Soft grip for the steel lever of a hand valve, 3,000 a year. Origin at the valve's centre; the lever points along Y, and Z is up.

- The lever is a strip 20 × 3 mm. It climbs at 45° from y = 13 to y = 35.5, then runs level at z = 64.5 (mid-thickness) to y = 126. Bends have a 3 mm inside radius, and the tip's corners 6 mm.
- Cover the level arm, its tip and part of the slope; keep 20 mm from the stem's axis for the nut and spanner.
- No sharp edge may reach the hand.
- It must stay on under a pull along the arm, without glue.
- Limits: z = 75 and y = 150.
- Room air up to 60 °C; the lever is removed when the valve is baked.

A soft skin that follows a bend is simplest to mould straight onto the steel, so the lever goes into the mould as an insert and PVC is injected round it. PVC is soft, cheap and easily coloured, and it bears the 60 °C asked for.

The wall is 1.3 mm on every face, which makes the grip 22.6 × 5.6 mm. An even wall cools evenly. The long edges are rounded to 1.7 mm for the hand, and the tip follows the lever's corners at 7.3 mm.

The grip starts at y = 23.5, halfway up the slope, and closes over the tip at 127.3 mm. Because it wraps the bend, a pull along the arm has to stretch it round the corner, so it stays on without glue or holes in the lever. Its top is at z = 67.3.

The grip has two holes for pins that steady the lever in the mould. Held only below y = 23.5, the strip bends about 3 mm at its tip if the PVC presses 1 bar harder on one flat face than on the other: 2 N/mm × (102.5 mm)⁴ / (8 × 200,000 N/mm² × 45 mm⁴). That is more than the 1.3 mm wall, so steel edges could come through to the hand. So a 3 mm hole runs through the wall above and below the lever at x = 0, y = 105, for two pins that hold the strip between them. The same pressure then bends it about 0.05 mm between its held end and the pins, 2 N/mm × (81.5 mm)⁴ / (185 × 200,000 N/mm² × 45 mm⁴), and less at the tip. Only flat steel shows in the holes.

CAD program (OpenSCAD, mm):

```openscad
// Sleeve.

$fn = 96;

PLAY_EPS = 0.01;  // overlap of joined pieces
LEVER_W = 20;
LEVER_T = 3;
LEVER_Z = 40.5;
BEND_R = 3;
CRANK_Y = 13;
CRANK_ANGLE = 45;
CRANK_RISE = 22.5;
REACH = 126;
TIP_R = 6;
SLEEVE_WALL = 1.3;
SLEEVE_Y = 23.5;
SLEEVE_R = 1.7;
PIN_D = 3;  // two mould pins hold the lever between them
PIN_Y = 105;

// Middle of the strip: its upper run, and the bend at the knee
top = LEVER_Z + LEVER_T / 2 + CRANK_RISE;
radius = BEND_R + LEVER_T / 2;
setback = radius * tan(CRANK_ANGLE / 2);
bend_y = CRANK_Y + CRANK_RISE / tan(CRANK_ANGLE) + setback;
slope = CRANK_RISE / sin(CRANK_ANGLE) - setback;

module section(w, t, r) {
    if (r > 0)
        offset(r) square([w - 2 * r, t - 2 * r], center = true);
    else
        square([w, t], center = true);
}

// Round corner of the tip, with the edges of the section
module tip_corner(t, tip_r, r) {
    rotate_extrude()
        intersection() {
            section(2 * tip_r, t, r);
            translate([0, -t / 2]) square([tip_r, t]);
        }
}

// Cranked strip from the foot to its tip at y = reach
module strip(w, t, reach, tip_r, r = 0) {
    run = reach - tip_r - bend_y;
    translate([0, bend_y, top - radius]) {
        // Upper run
        translate([0, 0, radius])
            hull() {
                translate([0, -PLAY_EPS, 0])
                    rotate([-90, 0, 0])
                        linear_extrude(run + PLAY_EPS) section(w, t, r);
                for (side = [-1, 1])
                    translate([side * (w / 2 - tip_r), run, 0])
                        tip_corner(t, tip_r, r);
            }
        // Knee
        rotate([90, 0, 90])
            rotate([0, 0, 90])
                rotate_extrude(angle = CRANK_ANGLE)
                    translate([radius, 0]) rotate(90) section(w, t, r);
        // Slope
        rotate([CRANK_ANGLE, 0, 0])
            translate([0, -slope, radius])
                rotate([-90, 0, 0])
                    linear_extrude(slope + PLAY_EPS) section(w, t, r);
    }
}

module lever() {
    strip(LEVER_W, LEVER_T, REACH, TIP_R);
}

module sleeve() {
    difference() {
        strip(LEVER_W + 2 * SLEEVE_WALL, LEVER_T + 2 * SLEEVE_WALL,
              REACH + SLEEVE_WALL, TIP_R + SLEEVE_WALL, SLEEVE_R);
        // Open end
        translate([-LEVER_W, SLEEVE_Y - 50, 0])
            cube([2 * LEVER_W, 50, 2 * top]);
        lever();
        // Holes of the mould pins, above and below the lever
        translate([0, PIN_Y, top])
            cylinder(d = PIN_D, h = LEVER_T + 4 * SLEEVE_WALL, center = true);
    }
}

sleeve();
```
